Large welded frames on a motion platform are bolted together with M10 bolts, and their holes never line up. Each bolt therefore passes an oversized bush welded into one of the frames. I need the piece that goes between this bush and the bolt's head or nut.

There are two bushes: 19 mm bore with 25 mm outside, and 26 mm bore with 32 mm outside. One piece must serve both. In the larger bush the bolt may stand up to 8 mm off centre in any direction. Head and nut are 16 mm across.

Bolt tension is up to 20 kN, and the joint shakes all day, indoors. The frames that it bears on are aluminium and painted. Order quantity is 360 a year.

The larger bush sets the diameter. With the bolt 8 mm off centre, the bush's far edge is 16 + 8 = 24 mm from the bolt. A disc of 50 mm reaches 25 mm, so it covers the whole bush in every position, and the smaller one as well.

The 11 mm bore fits the M10 bolt closely and keeps the disc centred on it.

Thickness comes from bridging the 26 mm opening. With the bolt central, half the tension acts on each half of the disc, with about 4.9 mm between the middle of the head's push and that of the bush's support: 10,000 × 4.9 / (39 × 6² / 6) = 209 MPa at 6 mm. S235 just bears that.

It is a flat ring, so I laser-cut it from plate. Tumbling takes off the burrs that would cut the frames' paint, and zinc plating protects it.

The model, in CadQuery:

```python
"""Clamp washer."""

import cadquery as cq

CLAMP_WASHER = (11, 50, 6)


def make_ring(bore, outer, width):
    return cq.Workplane("XY").circle(outer / 2).circle(bore / 2).extrude(width)


result = make_ring(*CLAMP_WASHER)
```
